On this bracket a robot thumb swings, driven by a worm. Measure from the swing axis and the wheel's middle plane. The thumb unit fills the space from 1.8 mm below that plane to 28.5 mm above, and turns on 4 mm pins at both ends. Its wheel is 23.7 mm across and 3.6 mm thick. Its 2.5 mm stop pin, 7.6 mm from the axis, stands 4 mm higher and ends the swing against the upper pivot's mount, on a face 4.5 mm from the axis on the side away from the worm's motor. Its 1.8 mm lead bends upward behind the axis, up to 11.6 mm back and down to 4 mm above the plane, and swings along. The worm, 8 mm over its tips, runs in the wheel's plane 14.5 mm behind the axis, with its motor on the left as seen from the axis. Its 9 mm bearings seat 6.5 mm to the motor side, a 6 × 2.5 mm tail bearing starts 4.8 mm to the other side, and the motor's M10 × 0.5 nose has its shoulder 23 mm out. The palm's frame is a flat face 30.5 mm behind the axis, turned 18° from the worm, whose motor end lies nearer to it. Its M2.5 screws come through in the wheel's plane, 5 mm to the worm motor's side of the axis and 5.5 mm to the other, and 28 mm above it, 1 mm to the worm motor's side. Its 2.5 mm dowels stand on that same side, 11 mm out in the plane and 1 mm out 21.5 mm above it. From 14.5 mm upward two 12 mm motors stand 13.7 mm in front of that face, 12 mm to the worm motor's side of the axis and 6 mm to the other. 25 N on the thumb tip puts about 100 N sideways on each pivot. Yearly need: 200.

The mesh lives on the distance between worm and swing axis, so gearbox and both pivots belong in one solid. I mill it from 7075 and cut the worm's seats in one set-up, and the pivots' holes likewise. Black anodising covers the rest.

The gearbox is a barrel 12.4 mm high round a 9 mm seat, opened toward the wheel. The worm's room is 8.2 mm and ends in the 6 mm tail seat.

Only 5 to 6 mm is free between the two motors. The upper pivot therefore hangs on a 3.7 mm web that slips through there. Each arm is 3 mm thick and 9 mm wide, with a 5.5 mm hole for a flanged bronze bush; 100 N on the metal beside the hole is 100 / (3 × 3.5) = 10 MPa. The web works harder. Where the upper arm leaves it, it is 9.7 mm high and 14 mm from the axis, and bends at 100 × 14 / (9.7 × 3.7² / 6) = 63 MPa, about an eighth of what 7075-T6 yields at.

The foot is cut at 18° to the worm to meet the frame. Three M2.5 threads hold it, and two dowel holes place it.

The model, in CadQuery:

```python
"""Swing bracket. Origin on the swing axis, 46.5 mm below the wheel's middle plane; x runs from the worm toward the axis, y along the worm away from its motor, z up. The worm's gearbox, a web between two finger drives, and an arm for each swivel bush."""

import math
import cadquery as cq

FRAME_FACE = -8.5
SWING_X = 22
SWING_Y = 21
COLLAR_Z = 63.5
CORNER_R = 1.7
PIN_HOLE = 2.495
LEAD_IN = 0.3
MOTOR_NOSE_D = 10
MOTOR_NOSE_L = 5
FINE_PITCH = 0.5
SEAT_TAPPED = 2.8
SEAT_CORE = 3.6
BEARING_D = 9
BEARING_W = 2.5
THRUST_W = 4
SHIM_T = 0.2
END_PLAY = 0.02
GEARBOX_TURN, GEARBOX_WALL = -18, 6.2
MODULE = 0.5
WHEEL_TEETH = 44
WORM_D = 7
WORM_ROOM = 8.2
WORM_ROOM_END = 4.4
WHEEL_TOP = 48.3
WHEEL_T = 3.6
WHEEL_ROOM = 9.6
WORM_X, WORM_Z = -(MODULE * WHEEL_TEETH + WORM_D) / 2, WHEEL_TOP - WHEEL_T / 2
NEAR_SHOULDER = -6.5
FAR_SHOULDER = 4.8
TAIL_D = 6
CLIP_T = 0.6
CLIP_TOP = NEAR_SHOULDER - BEARING_W - SHIM_T - THRUST_W
WORM_END = CLIP_TOP - CLIP_T - THRUST_W
GEARBOX_Y = (WORM_END - SHIM_T - END_PLAY - MOTOR_NOSE_L, FAR_SHOULDER + BEARING_W)
BASE_TOP = 75
SWIVEL_D = 5.5
SWIVEL_FLANGE = 0.5
SWIVEL_FLOAT = 0.1
ARM_T, ARM_HALF, ARM_R, WEB_Y, WEB_FOOT_Y = 3, 4.5, 4, (-10, -6.3), -13.5
LOWER_ARM = WHEEL_TOP - WHEEL_T - SWIVEL_FLANGE
UPPER_ARM = BASE_TOP + SWIVEL_FLOAT + SWIVEL_FLANGE
SWING_SCREWS, SWING_PINS, PIN_DEPTH = [(16, WORM_Z), (26.5, WORM_Z), (20, 74.5)], [(10, WORM_Z), (20, 68)], 3  # y, z on the palm frame, where the swing axis is at y = 21 and the wheel's middle plane at z = 46.5
SWING_AT = cq.Location((SWING_X, SWING_Y, 0), (0, 0, 1), GEARBOX_TURN)


def outline(corners, plane="XZ", origin=(0, 0, 0)):
    """Tangent lines round circles (x, y, radius), anticlockwise; a negative radius is an inside corner, 0 a sharp one."""
    runs = []
    for (x0, y0, r0), (x1, y1, r1) in zip(corners, corners[1:] + corners[:1]):
        out = math.atan2(y1 - y0, x1 - x0) - math.acos((r0 - r1) / math.hypot(x1 - x0, y1 - y0))
        c, s = math.cos(out), math.sin(out)
        runs.append(((x0 + r0 * c, y0 + r0 * s), (x1 + r1 * c, y1 + r1 * s)))
    sketch = cq.Workplane(plane, origin=origin).moveTo(*runs[0][0])
    for (_, b), (c, _) in zip(runs, runs[1:] + runs[:1]):
        sketch = sketch.lineTo(*b)
        if math.dist(b, c) > 1e-6:
            sketch = sketch.tangentArcPoint(c, relative=False)
    return sketch.close()


def window(x0, y0, x1, y1, plane="XZ", origin=(0, 0, 0), r=0):
    return outline([(x0 + r, y0 + r, r), (x1 - r, y0 + r, r), (x1 - r, y1 - r, r), (x0 + r, y1 - r, r)], plane, origin)


def ring(*points, plane="XZ"):
    """A round piece from (diameter, height) pairs, turned about the plane's upright axis."""
    return cq.Workplane(plane).polyline([(d / 2, z) for d, z in points]).close().revolve(360, (0, 0, 0), (0, 1, 0))


def tapped(d, pitch, thread, drilled):
    """A blind tapped hole from z = 0 down, with its drill point."""
    core = round(d - pitch, 2)
    return ring((0, 0), (d, 0), (d, -thread), (core, -thread), (core, -drilled), (0, -drilled - 0.18 * core))


def motor_seat(z, top):
    """Bore from the motor's face at z: its thread and run-out, then one diameter up to top for its pilot and the bearings."""
    core = MOTOR_NOSE_D - FINE_PITCH
    return [(MOTOR_NOSE_D, z), (MOTOR_NOSE_D, z + SEAT_TAPPED), (core, z + SEAT_TAPPED), (core, z + SEAT_CORE), (BEARING_D, z + SEAT_CORE), (BEARING_D, top)]


GEARBOX_BACK, GEARBOX_FRONT, GEARBOX_BOTTOM, GEARBOX_TOP = WORM_X - GEARBOX_WALL, WORM_X + GEARBOX_WALL, WORM_Z - GEARBOX_WALL, WORM_Z + GEARBOX_WALL
WEB_FRONT, ARM_BACK, ARM_KNEE, TAIL_WALL = -9.5, -11.2, -4, 4.2
FRAME_ON_SWING = SWING_AT.inverse * cq.Location(cq.Plane.named("YZ", (FRAME_FACE, 0, 0)))  # x and y: the palm's y and z


def wheel_window():
    return window(-WHEEL_ROOM, WORM_Z - WHEEL_T / 2 - 0.4, WHEEL_ROOM, WORM_Z + WHEEL_T / 2 + 0.4, "YZ", (WORM_X + 3.4, 0, 0), CORNER_R)


def swing_bracket_outline(y):
    back, sole, top, r = (FRAME_FACE - SWING_X) / math.cos(math.radians(GEARBOX_TURN)) - 0.3, LOWER_ARM - ARM_T, UPPER_ARM + ARM_T, 2.5
    return outline([(back, GEARBOX_BOTTOM, 0), (GEARBOX_FRONT - 3.5, GEARBOX_BOTTOM, 0), (GEARBOX_FRONT - 0.5, sole - r, -r), (ARM_HALF, sole, 0), (ARM_HALF, LOWER_ARM, 0),
                    (GEARBOX_FRONT + r, LOWER_ARM + r, -r), (GEARBOX_FRONT - 5, GEARBOX_TOP - 5, 5), (GEARBOX_FRONT - 5.2, GEARBOX_TOP + r, -r),
                    (WEB_FRONT + r, UPPER_ARM - r, -r), (ARM_HALF, UPPER_ARM, 0), (ARM_HALF, top, 0), (back, top, 0)], origin=(0, y, 0))


def swing_bracket_reliefs():
    """Outline and side of each relief."""
    back, front, low, high, r = -40, 12, 34, 86, 2.5
    tail_x, tail_z = WORM_X + TAIL_WALL, WORM_Z - TAIL_WALL
    round_tail = [(back, low), (front, low), (front, high), (GEARBOX_BACK, high), (GEARBOX_BACK, GEARBOX_TOP), (tail_x, GEARBOX_TOP), (tail_x, tail_z), (back, tail_z)]
    behind_tail = [(back, low), (GEARBOX_BACK, low), (GEARBOX_BACK, high), (back, high)]
    index_side = [(back, GEARBOX_TOP), (WORM_X + 0.6, GEARBOX_TOP), (GEARBOX_FRONT, WORM_Z + 1.5), (ARM_KNEE, WORM_Z + 1.5),  # the slope leaves room for the thumb's lead
                  (ARM_KNEE, UPPER_ARM - r), (ARM_BACK, UPPER_ARM - r), (ARM_BACK, high), (back, high)]
    over_barrel = [(back, GEARBOX_TOP), (front, GEARBOX_TOP), (front, high), (back, high)]
    middle_side = [(GEARBOX_BACK + r, GEARBOX_TOP + r, r), (front, GEARBOX_TOP), (front, high), (GEARBOX_BACK, high)]
    beside_arms = [(GEARBOX_FRONT, low), (front, low), (front, high), (ARM_KNEE, high), (ARM_KNEE, COLLAR_Z), (GEARBOX_FRONT, GEARBOX_TOP)]
    reliefs = [(round_tail, ARM_HALF, 1), (behind_tail, 0, 1), (index_side, WEB_Y[1], 1), (over_barrel, WEB_FOOT_Y, -1), (middle_side, WEB_Y[0], -1), (beside_arms, -ARM_HALF, -1)]
    return [(outline([(*corner, 0)[:3] for corner in corners], origin=(0, y, 0)), end) for corners, y, end in reliefs]


(near, far), top = GEARBOX_Y, UPPER_ARM + ARM_T
bore = ring((0, near), *motor_seat(near, NEAR_SHOULDER), (WORM_ROOM, NEAR_SHOULDER), (WORM_ROOM, WORM_ROOM_END), (TAIL_D, WORM_ROOM_END), (TAIL_D, far), (0, far), plane="XY")
blind_pin_hole = ring((0, 0), (PIN_HOLE + 2 * LEAD_IN, 0), (PIN_HOLE, -LEAD_IN), (PIN_HOLE, -PIN_DEPTH), (2.4, -PIN_DEPTH - 0.6), (0, -PIN_DEPTH - 1.05))
screw_hole = tapped(2.5, 0.45, 5.5, 6.5)

bracket = swing_bracket_outline(far).extrude(far - near)
for relief, end in swing_bracket_reliefs():
    bracket = bracket.cut(relief.extrude(-20 * end))

# only what lies in front of the palm frame's face
bracket = bracket.intersect(cq.Workplane(cq.Plane(FRAME_ON_SWING)).rect(200, 200).extrude(100))

# round ends of the arms
arm_end = cq.Workplane("XY").rect(2 * ARM_HALF, 2 * ARM_HALF).extrude(top).edges("|Z").fillet(ARM_R)
bracket = bracket.cut(cq.Workplane("XY").box(10, 20, top, centered=(False, True, False)).cut(arm_end))

bracket = bracket.cut(cq.Workplane("XY").circle(SWIVEL_D / 2).extrude(top))
bracket = bracket.cut(bore.translate((WORM_X, 0, WORM_Z)))
bracket = bracket.cut(wheel_window().extrude(6))
for hole, spots in [(screw_hole, SWING_SCREWS), (blind_pin_hole, SWING_PINS)]:
    for y, z in spots:
        bracket = bracket.cut(cq.Workplane(obj=hole.val().moved(FRAME_ON_SWING * cq.Location((y, z, 0), (1, 0, 0), 180))))

result = bracket
```
